- Steadies the free end of a ball screw inside a hollow steel rod that slides over it.
- Screw end: journal 12 mm in diameter. From the screw's 20 mm shoulder to the retaining circlip is 10 mm. The shoulder has a 1 mm chamfer, so its face is 18 mm across.
- Rod: bore 25 mm, moving up to 200 mm/s past the support. The support never leaves this bore.
- The screw turns at up to 2,400 rpm; the support may turn with it or stand still.
- Load: only the weight and unbalance of the screw's end. No press force reaches it.
- Air in the closed end of the rod must pass as the rod moves.
- Light grease, 5 to 40 °C. Yearly need: 300.

This piece slides in one part and turns on another under very little load, so it is a plain acetal ring that runs against steel with little grease. Turning from bar suits its simple round shape.

The outside is 24.7 mm, leaving 0.15 mm all round in the 25 mm bore. The screw's end therefore can't swing far, and the ring doesn't bind if rod and screw are slightly out of line. The bore is 12.1 mm, 0.1 mm over the journal. At 9.8 mm long it has 0.2 mm of end play before the circlip, so it stays free to stand still.

Grease can close the narrow gap round the outside to the air, so two 2.5 mm holes run through the ring, 9.3 mm from the axis. When the ring rests on the screw's shoulder, the 18 mm face covers only about a third of each hole. Edges are chamfered 0.5 mm.

CAD program (build123d, mm):

```python
"""Tip support."""

from build123d import *

LEAD_IN = 0.5
TIP_D = 12
SUPPORT_D, SUPPORT_L, SUPPORT_PLAY, SUPPORT_VENT_D, SUPPORT_VENT_R = 24.7, 9.8, 0.1, 2.5, 9.3


def ring(outside, inside, length, lead=0):
    with BuildPart() as plain:
        with BuildSketch():
            Circle(outside / 2)
            Circle(inside / 2, mode=Mode.SUBTRACT)
        extrude(amount=length)
        if lead:
            chamfer(plain.edges().filter_by(GeomType.CIRCLE), lead)
    return plain.part


with BuildPart() as support:
    add(ring(SUPPORT_D, TIP_D + SUPPORT_PLAY, SUPPORT_L, LEAD_IN))
    with PolarLocations(SUPPORT_VENT_R, 2):  # the rod's bore breathes through these
        Hole(SUPPORT_VENT_D / 2)

result = support.part
```
